- Job: end stop for the elbow axis of a welding robot. It rides on the elbow casting and meets the side of the lower arm at either end of travel, so it is hit from two directions.
- Datum: the machined face of the casting's boss; "out" is towards the lower arm.
- Casting: a 50 mm bore, 72 deep. Behind its floor, 13 mm thick, is an 11 mm hole for an M10 × 30 screw.
- Pad: a urethane sleeve, 28 bore, 70 outside, 32 long, sitting from 48 to 80 mm out.
- Load: 37 kN across the pad's middle, 64 mm out, whenever the drive pushes at its peak. This must leave no damage.
- Crash: about 0.5 kJ, once. The post may be lost; the aluminium casting may not.
- Shop air, dust and spatter. 80 a year.

The post has to be strong enough for the drive, yet weaker than the casting, so one section decides the design. That is a waist of 34 mm between 14 and 48 mm out. At 37 kN its foot sees 37,000 × 50 / 3,859 = 480 MPa. Tempered 42CrMo4 bears that and bends when a crash goes well beyond it.

Everything else is stronger. The 50 mm shank sits 70 deep in the casting, and at the same load has about 190 MPa at the boss face. A 60 mm collar, 6 thick, rests on that face, and a cone leads from 44 down to the waist, so there is no square step where the waist bends most. The pad's stem is 27.9 mm and its shoulder is the waist's end.

Since blows come from two sides, the post is round, which makes it a plain turning job from bar. An M10 thread, 18 deep in the rear end, lets the screw draw it in and lets a bent post be changed.

CAD program (build123d, mm):

```python
"""Stop post."""

import math
from collections import namedtuple
from build123d import *

Holes = namedtuple("Holes", "side level points d depth kind sink", defaults=("plain", None))
Pocket = namedtuple("Pocket", "side level corners depth")
Keyway = namedtuple("Keyway", "shaft middle length")  # on the +x side of a shaft along z
Turned = namedtuple("Turned", "outside inside", defaults=((),))  # (diameter, z) along each


def oblong(u0, u1, v0, v1, radius=0):
    return (u0, v0, radius), (u1, v0, radius), (u1, v1, radius), (u0, v1, radius)


def steps(start, *lands):
    """A stepped contour from its start and each land's (diameter, end)."""
    starts = [start, *(end for _, end in lands)]
    return tuple(corner for (d, end), begin in zip(lands, starts) for corner in ((d, begin), (d, end)))


PITCH = {3: 0.5, 4: 0.7, 5: 0.8, 6: 1, 8: 1.25, 10: 1.5, 12: 1.75, 16: 2, 20: 2.5}  # ISO 261
KEY = {12: (4, 4, 2.5, 1.8), 16: (5, 5, 3, 2.3), 25: (5, 5, 3, 2.3), 30: (5, 5, 3, 2.3), 35: (10, 8, 5, 3.3)}  # DIN 6885: width, height, depth in shaft and hub; hollow shafts take the 5 x 5
FIT = 0.03  # comes off a pilot or a sliding seat
EDGE = 0.5  # chamfer on turned corners
DRILL_POINT = 140
PLUG_PITCH = 1
PLUG_LENGTH = 8
STOP_SHANK = 50
STOP_D = 60
STOP_WAIST = 34
STOP_PAD_Z = 48
STOP_STEM = 28
STOP_PAD_LENGTH = 32
STOP_TAP = Holes("-z", -70, ((0, 0),), 10, 18, "tap")
STOP_POST = Turned((*steps(STOP_TAP.level, (STOP_SHANK - 2 * FIT, 0), (STOP_D, 6)), (STOP_WAIST + 10, 6), *steps(14, (STOP_WAIST, STOP_PAD_Z), (STOP_STEM - 0.1, STOP_PAD_Z + STOP_PAD_LENGTH))))
BASE = Location()
ACROSS = {"x": Plane.YZ, "y": Plane.XZ, "z": Plane.XY}
CUT = Mode.SUBTRACT


def point(axis, level, at=(0, 0)):
    u, v = at[:2]
    return Vector({"x": (level, u, v), "y": (u, level, v), "z": (u, v, level)}[axis])


def normal(side):
    return point(side[1], 1 if side[0] == "+" else -1)


def spot(side, level, at=(0, 0)):
    """The place on a face whose z looks out of it."""
    return Plane(point(side[1], level, at), point(side[1], 0, (1, 0)), normal(side)).location


def sketch(plane, corners):
    """A closed outline; a corner with a third number is rounded to that radius."""
    spots, arcs = [Vector(*c[:2]) for c in corners], []
    for k, (corner, here) in enumerate(zip(corners, spots)):
        radius = corner[2] if len(corner) > 2 else 0
        back, on = (spots[k - 1] - here).normalized(), (spots[(k + 1) % len(spots)] - here).normalized()
        half = math.radians(back.get_angle(on)) / 2
        arcs.append((here + back * (radius / math.tan(half)), here + (back + on).normalized() * (radius / math.sin(half) - radius), here + on * (radius / math.tan(half))) if radius else (here,))
    with BuildSketch(plane, mode=Mode.PRIVATE) as outline:
        with BuildLine():
            for before, arc in zip(arcs[-1:] + arcs, arcs):
                if (arc[0] - before[-1]).length > 1e-6:
                    Line(before[-1], arc[0])
                if len(arc) == 3:
                    ThreePointArc(*arc)
        make_face()
    return outline.sketch


def across(axis, level):
    return ACROSS[axis].offset(-level if axis == "y" else level)


def prism(axis, corners, start, end, mode=Mode.ADD, draft=0):
    """Extrudes an outline along an axis."""
    face, way = sketch(across(axis, start), corners).face(), point(axis, end - start).normalized()
    extrude(face if face.normal_at().dot(way) > 0 else -face, abs(end - start), taper=draft, mode=mode)


def barrel(axis, profile, centre=(0, 0), mode=Mode.ADD):
    """Revolves a profile of (radius, level) about an axis."""
    origin, radial, along = point(axis, 0, centre), point(axis, 0, (1, 0)), point(axis, 1)
    revolve(sketch(Plane(origin, radial, radial.cross(along)), profile), Axis(origin, along), mode=mode)


def chamfered(shape, edge=EDGE):
    """The closed (radius, z) profile of a turned shape, with each square outer corner chamfered."""
    inside = shape.inside or ((0, shape.outside[0][1]), (0, shape.outside[-1][1]))
    ring, profile = [Vector(d / 2, z) for d, z in (*shape.outside, *inside[::-1])], []
    for k, here in enumerate(ring):
        back, on = ring[k - 1] - here, ring[(k + 1) % len(ring)] - here
        size = min(edge, 0.4 * back.length, 0.4 * on.length)
        sharp = here.X > (0 if k < len(shape.outside) else 4) and size >= 0.2 and on.normalized().cross(back.normalized()).Z > 0.95
        profile += [here + back.normalized() * size, here + on.normalized() * size] if sharp else [here]
    return [(p.X, p.Y) for p in profile]


def turn(shape, edge=EDGE, mode=Mode.ADD):
    barrel("z", chamfered(shape, edge), mode=mode)


def pitch_of(holes):
    return PLUG_PITCH if holes.kind == "port" else PITCH[holes.d]


def drilled(holes):
    """Diameter and full depth of the drill that makes these holes."""
    if holes.kind == "ream":
        return holes.d - 0.2, holes.depth + 1.5
    if holes.kind in ("plain", "blind"):
        return holes.d, holes.depth
    return round(holes.d - pitch_of(holes) + 0.01, 1), holes.depth + (3 * pitch_of(holes) if holes.kind == "tap" else 0)


def sized_depth(holes):
    """How deep the thread or the reamed size goes."""
    return PLUG_LENGTH + 3 + (holes.sink[1] if holes.sink else 0) if holes.kind == "port" else holes.depth


def hole_profile(holes):
    (core, deep), full = drilled(holes), sized_depth(holes)
    mouth = [(holes.sink[0] / 2, 0), (holes.sink[0] / 2, -holes.sink[1]), (holes.d / 2, -holes.sink[1])] if holes.sink else [(holes.d / 2, 0)]
    below = [(core / 2, -full), (core / 2, -deep)] if deep > full else []
    tip = core / 2 / math.tan(math.radians(DRILL_POINT / 2)) if holes.kind in ("blind", "tap", "ream") else 0
    return [(0, 0), *mouth, (holes.d / 2, -full), *below, (0, -deep - tip)]


def seat_profile(seat):
    r = seat.d / 2
    return [(0, 0), *([(r + seat.lead, 0), (r, -seat.lead)] if seat.lead else [(r, 0)]), (r, -seat.depth), (0, -seat.depth)]


def machine(*features, frame=BASE):
    """Cuts holes, seats, pockets and keyways; slanted holes have a frame of their own."""
    for f in features:
        if isinstance(f, Pocket):
            prism(f.side[1], f.corners, f.level, f.level - f.depth * (1 if f.side[0] == "+" else -1), CUT)
        elif isinstance(f, Keyway):
            width, _, deep, _ = KEY[f.shaft]
            prism("x", oblong(-width / 2, width / 2, f.middle - f.length / 2, f.middle + f.length / 2, width / 2), f.shaft / 2 - deep, f.shaft / 2 + 1, CUT)
        else:
            profile, centres = (hole_profile(f), f.points) if isinstance(f, Holes) else (seat_profile(f), [f.centre])
            cutter = revolve(sketch(Plane.XZ, profile), Axis.Z, mode=Mode.PRIVATE)
            with Locations(*(frame * spot(f.side, f.level, centre) for centre in centres)):
                add(cutter, mode=CUT)


def groove(ring, other_d, axis="z", centre=(0, 0)):
    """Cuts a groove from its floor out, or in, to the other diameter."""
    r0, r1 = sorted((ring.d / 2, other_d / 2))
    barrel(axis, oblong(r0, r1, ring.start, ring.start + ring.width), centre, CUT)


def turned(shape, *features, grooves=()):
    with BuildPart() as piece:
        turn(shape)
        for ring in grooves:
            groove(ring, ring.d + 4)
        machine(*features)
    return piece.part


result = turned(STOP_POST, STOP_TAP)
```
